Please design the shaft of a 3,500 rpm servo motor. Positions are from the mounting face, rearward positive.

- Drive end, -80 to 0: 38 k6, 10 x 8 x 59 key, M12 end thread. The belt pulls 2.26 kN at -40; peak torque is 147 N m.
- Optional seal lip for 45 mm, between 2 and 10.
- Front bearing 45 x 19 mm, from 12.5, carrying 0.97 kN thrust both ways; a DIN 471 circlip may sit ahead of it.
- Rotor: four steel cores, 50.00 mm bore, from 50 to 253.2, fitted hot from the rear. A 6 mm ring sits at each end.
- Rear bearing 30 x 16 mm, from 266, also fitted from the rear.
- Encoder hub: 12 mm bore, from 292 to 309, driven by a flat 5 mm off the axis over the last 7 mm and held by an M5 screw.

We make 2,500 a year.

Everything behind the front bearing goes on from the rear, so the diameters fall that way from a 55 mm collar: 50.04 mm for the cores, 37, 30.01 for the bearing, 24, and 11.98 for the encoder. The collar's front face stops the front bearing, and a circlip groove of 42.5 mm locks it from ahead.

Stress is low. At the 38 mm shoulder the belt gives 2,260 × 40 N mm, or 17 MPa in bending, and peak torque gives 14 MPa in shear, or 21 MPa where the keyway leaves 33 mm. C45 turned from bar is strong enough.

The core seat is 0.04 mm over the bores, which grips without a keyway. Bearing journals are 0.01 mm over nominal. All seats are ground between the shaft's own centres so that they run true together. The 45 mm step starts with a lead-in 1.7 mm across and 3 mm along, so a seal lip can slide on uncut. The land behind it would be too soft for that lip in plain C45: at 3,500 rpm it runs at 8.2 m/s, which calls for 55 HRC, and plain C45 is only about 200 HB. So it is induction-hardened to at least 55 HRC from 3 to 10 before it is ground. The circlip groove starts only 0.65 mm behind, where its edges could overheat and crack, so it is cut after the hardening, with a CBN tool. The keyway is 5 mm deep.

The part in CadQuery (millimetres):

```python
"""Shaft."""

import math
import cadquery as cq

LEAD_IN = 0.5
PITCH = {3: 0.5, 4: 0.7, 5: 0.8, 6: 1, 8: 1.25, 12: 1.75}
TAIL_TAP = (5, 11, 13.5)
SHAFT_TAP = (12, 28, 34)
FRONT_BEARING = (45, 85, 19, 12, 10)  # 6209
REAR_BEARING = (30, 62, 16, 9.5, 9)  # 6206
FRONT_BEARING_AT = 12.5
COLLAR_AT = FRONT_BEARING_AT + FRONT_BEARING[2]
REAR_BEARING_AT = 266
WAVE_AT = REAR_BEARING_AT + REAR_BEARING[2]
CLIP_GROOVE_D = 42.5
CLIP_GROOVE_W = 1.85
STACK_AT = 50
SHAFT_D, SHAFT_L = 38, 80  # k6, IEC 60072
KEY = (10, 8, 59)  # DIN 6885 A
KEYWAY_DEPTH = 5
KEY_AT = -46
KEY_TIGHT = 0.03  # P9
COLLAR_D = 55
SEAL_LEAD_IN = (1.7, 3)  # across and along, DIN 3760; from its end to 10 the land is induction-hardened to at least 55 HRC, then ground
CORE_BORE, CORE_SHRINK = 50, 0.04  # the cores drop on at 200 C; each then holds 500 N m, at a hoop stress of 90 MPa
JOURNAL_OVER = 0.01  # k5
REAR_SHOULDER_D, NECK_D = 37, 24
TAIL_D, TAIL_AT, TAIL_END_AT, TAIL_PLAY = 12, 291, 309, 0.02
TAIL_FLAT, TAIL_FLAT_L = 5, 8  # drives the encoder's hub
CORES = 4
CORE_L = 50.8
BALANCE_T = 6
ROTOR_END_AT = STACK_AT + CORES * CORE_L
CORE_SEAT_END_AT = ROTOR_END_AT + BALANCE_T + 1


def section(corners):
    """A solid from half a section, (r, z), revolved about z."""
    return cq.Workplane("XZ").polyline(corners).close().revolve(360, (0, 0), (0, 1))


def tap_drill(d):
    return round(d - PITCH[d] + 0.01, 1)


def tapped(d, deep, drilled, lip):
    """The room of a blind tapped hole, from z = 0 along +z, with a 60 degree centre that is wider than the thread by lip all round."""
    drill = tap_drill(d)
    return section([(0, 0), (d / 2 + lip, 0), (d / 2, lip * math.sqrt(3)), (d / 2, deep),
                    (drill / 2, deep), (drill / 2, drilled), (0, drilled)])


def shaft_steps():
    """(diameter, from, to) along the shaft, from its drive end."""
    return [(SHAFT_D + JOURNAL_OVER, -SHAFT_L, 0), (FRONT_BEARING[0] + JOURNAL_OVER, 0, COLLAR_AT), (COLLAR_D, COLLAR_AT, STACK_AT - BALANCE_T),
            (CORE_BORE + CORE_SHRINK, STACK_AT - BALANCE_T, CORE_SEAT_END_AT), (REAR_SHOULDER_D, CORE_SEAT_END_AT, REAR_BEARING_AT),
            (REAR_BEARING[0] + JOURNAL_OVER, REAR_BEARING_AT, WAVE_AT + 1), (NECK_D, WAVE_AT + 1, TAIL_AT), (TAIL_D - TAIL_PLAY, TAIL_AT, TAIL_END_AT)]


def shaft_chamfer(start):
    """Across and along, on the step that starts there; the one at the shoulder leads the seal's lip onto its land."""
    return SEAL_LEAD_IN if start == 0 else (LEAD_IN, LEAD_IN)


steps, corners = shaft_steps(), []
for before, (d, start, end), after in zip([(0,), *steps], steps, [*steps[1:], (0,)]):
    across, along = shaft_chamfer(start)
    corners += [(d / 2 - across, start), (d / 2, start + along)] if d > before[0] else [(d / 2, start)]
    corners += [(d / 2, end - LEAD_IN), (d / 2 - LEAD_IN, end)] if d > after[0] else [(d / 2, end)]

shaft = section([(0, -SHAFT_L), *corners, (0, TAIL_END_AT)])
clip_groove = (
    cq.Workplane("XY")
    .workplane(offset=FRONT_BEARING_AT)
    .circle(COLLAR_D / 2)
    .circle(CLIP_GROOVE_D / 2)
    .extrude(-CLIP_GROOVE_W)
)
keyway = (
    cq.Workplane("YZ")
    .workplane(offset=SHAFT_D / 2 - KEYWAY_DEPTH)
    .center(0, KEY_AT)
    .slot2D(KEY[2], KEY[0] - KEY_TIGHT, 90)
    .extrude(KEY[1])
)
tail_flat = (
    cq.Workplane("XY")
    .box(TAIL_D, TAIL_D, TAIL_FLAT_L, centered=(False, True, False))
    .translate((TAIL_FLAT, 0, TAIL_END_AT - TAIL_FLAT_L))
)
shaft_tap = tapped(*SHAFT_TAP, 1.5).translate((0, 0, -SHAFT_L))  # DIN 332 D centre without its relief
tail_tap = tapped(*TAIL_TAP, 0.5).rotate((0, 0, 0), (0, 1, 0), 180).translate((0, 0, TAIL_END_AT))

result = shaft.cut(clip_groove).cut(keyway).cut(tail_flat).cut(shaft_tap).cut(tail_tap)
```
